Four of these hold the dryer's heater box 18 mm away from its bracket on the barrel. Each sits round an M6 stud welded to the box's wall, which is 1.9 mm sheet. At its root the stud has a weld collar up to 8 mm across. It then passes through a 10 mm hole in the bracket, 3.04 mm thick, and gets a washer and nut behind.

The holes are large on purpose: the box is located elsewhere, so a stud may stand up to 2 mm off its hole's centre in any direction. Your part must still bear all round the hole.

Heater, blower and cabinet weigh 290 N and hang 100 mm out from the bracket's face. The studs are in two rows, 114 mm apart in height, two to a row. The nuts' clamping force comes on top. It is a dry indoor place, warm from the heater. Yearly quantity: 3,200.

A plain sleeve is enough, 18 mm long, with its two faces doing the work. At 3,200 a year it should come off a lathe quickly, so I take free-cutting steel bar, drill it, part it off and zinc plate it.

The bore is 8.5 mm. It clears the weld collar, so the sleeve sits flat on the box's wall and not on the weld.

The outside is 19.05 mm, a stock bar size. In the worst case the stud stands 2 mm off the hole's centre and the sleeve another 1.25 mm off the stud. The face then still covers the 10 mm hole with 9.5 - 5 - 3.25 = 1.3 mm to spare.

The overhang presses on the lower row with 290 × 100/114 = 254 N, or 127 N on each sleeve. On about 200 mm² of face that is 0.6 MPa. The nut presses far harder: an M6 stud of class 4.8 yields at about 20.1 mm² × 340 MPa = 6.8 kN, so clamping and overhang together reach at most (6,800 + 127)/200 = 35 MPa. Even soft sheet steel takes 140 MPa. Strength therefore doesn't decide the diameter; the oversize hole does.

The model, in CadQuery:

```python
"""Heater spacer."""

import cadquery as cq

HEATER_X = 399
HEATER_W = 162
BRACKET_X = 300
HEATER_SPACER_D, HEATER_SPACER_L = 19.05, HEATER_X - HEATER_W / 2 - BRACKET_X  # 3/4 inch bar
HEATER_SPACER_BORE = 8.5

result = (
    cq.Workplane("XY")
    .circle(HEATER_SPACER_D / 2)
    .circle(HEATER_SPACER_BORE / 2)
    .extrude(HEATER_SPACER_L)
)
```
